We need a seal between a robot's cast foot and the flat cover under it, good for IP66 and −5 to 55 °C.

Datum: the foot's centre. The groove for it is 69 mm in radius. It steps round four bolts at (±46.7, ±46.7) by 8 mm, and round two dowels at (−10, ±60) by 6.5 mm, measured from their centres. Metal pads 6.4 mm wide, with round ends, join each pair of cover screws, at (34, 51.5) and (51.5, 34) and likewise in the other quarters; they also narrow the groove, which runs on inside them. The cover seats on those pads, which leaves 2 mm for the seal.

Keep the foot's opening free: a circle of 50 mm radius, with a 44 mm wide passage along x out to a radius of 64 mm. The cover is thin, so the seal must not push hard. 1,000 a year.

A thin cover wants a soft seal, so this is closed-cell foam, 3 mm thick. The pads stop the cover at 2 mm, a squeeze of one third, whatever the screws' torque.

The outline follows the groove with 0.4 mm of clearance, so the foam drops in without stretching. It passes inside the pads, which keeps all eight screw holes outside the sealed room. The inner edge follows the opening. That leaves a land 4.6 mm wide at the ends of the passage and 3.9 mm beside the dowels, the narrowest place.

It is one closed, flat ring without a joint to leak, cut in one stroke by a steel-rule die.

CAD program (FreeCAD, mm):

```python
"""Foot gasket."""

import math
import FreeCAD as App
import Part
from FreeCAD import Vector

GASKET = 3


class FOOT:
    r = 75
    bolt_r = 66
    dowels = ((-10, -60), (-10, 60))
    room_r = 50
    lobe_r = 64
    recess_r = 69
    recess_corner = 4.5
    screw_at = (34, 51.5)
    pad = 6.4


def disc(radius, centre=Vector(0, 0, 0)):
    return Part.Face(Part.Wire(Part.Circle(centre, Vector(0, 0, 1), radius).toShape()))


def slot(x, half, radius):
    """A slot along y, centred on (x, 0), with its arcs' centres at y = -half and half."""
    a = Vector(x + radius, half, 0)
    b = Vector(x - radius, half, 0)
    c = Vector(x - radius, -half, 0)
    d = Vector(x + radius, -half, 0)
    return Part.Face(Part.Wire([
        Part.Arc(a, Vector(x, half + radius, 0), b).toShape(),
        Part.LineSegment(b, c).toShape(),
        Part.Arc(c, Vector(x, -half - radius, 0), d).toShape(),
        Part.LineSegment(d, a).toShape(),
    ]))


def foot_recess_plan(inset=0, pads=False):
    """The cover's recess, which dodges the four bolts and two dowels. The gasket's rebate in it leaves a pad under each pair of screws, on which the cover seats."""
    near, far = FOOT.screw_at
    cuts = [disc(6.5 + FOOT.recess_corner, Vector(x, y, 0)) for x, y in FOOT.dowels]
    for angle in (45, 135, 225, 315):
        around = [disc(8 + FOOT.recess_corner, Vector(FOOT.bolt_r, 0, 0))]
        if pads:
            around.append(slot((far + near) / math.sqrt(2), (far - near) / math.sqrt(2), FOOT.pad / 2 + FOOT.recess_corner))
        for shape in around:
            shape.rotate(Vector(0, 0, 0), Vector(0, 0, 1), angle)
            cuts.append(shape)
    plan = disc(FOOT.recess_r - FOOT.recess_corner)
    for shape in cuts:
        plan = plan.cut(shape)
    return plan.Faces[0].makeOffset2D(FOOT.recess_corner - inset)


gasket = foot_recess_plan(0.4, pads=True).extrude(Vector(0, 0, GASKET))

opening = Part.makeCylinder(FOOT.lobe_r, GASKET)
opening = opening.common(Part.makeBox(2 * FOOT.r, 44, GASKET, Vector(-FOOT.r, -22, 0)))
opening = opening.fuse(Part.makeCylinder(FOOT.room_r, GASKET)).removeSplitter()

result = gasket.cut(opening).removeSplitter()
Part.show(result)
```
